On a tracked slope mower, each lift cylinder is anchored to a lug on top of a chassis rail, and this part carries one end of that lug's foot down into the structure. It stands crosswise in the 120 mm gap between two upright steel walls, under a 6 mm flange that joins the outer wall through a bend of 8 mm inside radius; measured from the flange's underside, the outer wall reaches 119 mm down. The cylinder pulls with 25 kN or pushes with 39 kN lengthwise, 205 mm above the flange, and the two supports under the foot are 150 mm apart, so each takes up to 54 kN up or down at the middle of the gap; 600 are needed a year, and mud and water reach them.

The load is a beam load: 54 kN in the middle of a 120 mm span, 1.6 kNm if the ends only rest. A flat S355 plate on edge does that with no forming, so it is laser-cut and welded to both walls, and along its top edge to the flange's underside. When the foot pulls up, only that top weld hands the load to the plate; without it the 6 mm flange would have to carry the pull alone.

I make it 10 mm thick and 109 mm deep. The section of 19.8 cm³ then stands at 82 MPa, and the full depth gives each wall a long weld. The lower edge stops 10 mm above the outer wall's edge, which leaves room for the weld to end.

The top corner has to pass the flange's 8 mm bend, so it is rounded to 8 mm. Both top corners get the same radius. The plate is then symmetrical and can't be welded in the wrong way round.

The part in CadQuery (millimetres):

```python
"""Deck web. x runs across the gap from its middle, and z up from the ground: the flange's underside is at z = 279."""

import cadquery as cq

BEND_RADIUS = {2: 2, 3: 3, 4: 4, 6: 8, 8: 10}  # inside, by thickness
PLATE = 6
RAIL_X, DECK_Z = 380, 285  # outer face and top of the side rails
TUB_X = 254
DECK_WEB_T = 10
DECK_WEB_Z = 170


def make_deck_web():
    half = (RAIL_X - PLATE - TUB_X) / 2
    return (
        cq.Workplane("XY", origin=(0, 0, DECK_WEB_Z))
        .box(2 * half, DECK_WEB_T, DECK_Z - PLATE - DECK_WEB_Z, centered=(True, False, False))
        .faces(">Z")
        .edges("|Y")
        .fillet(BEND_RADIUS[PLATE])
    )


result = make_deck_web()
```
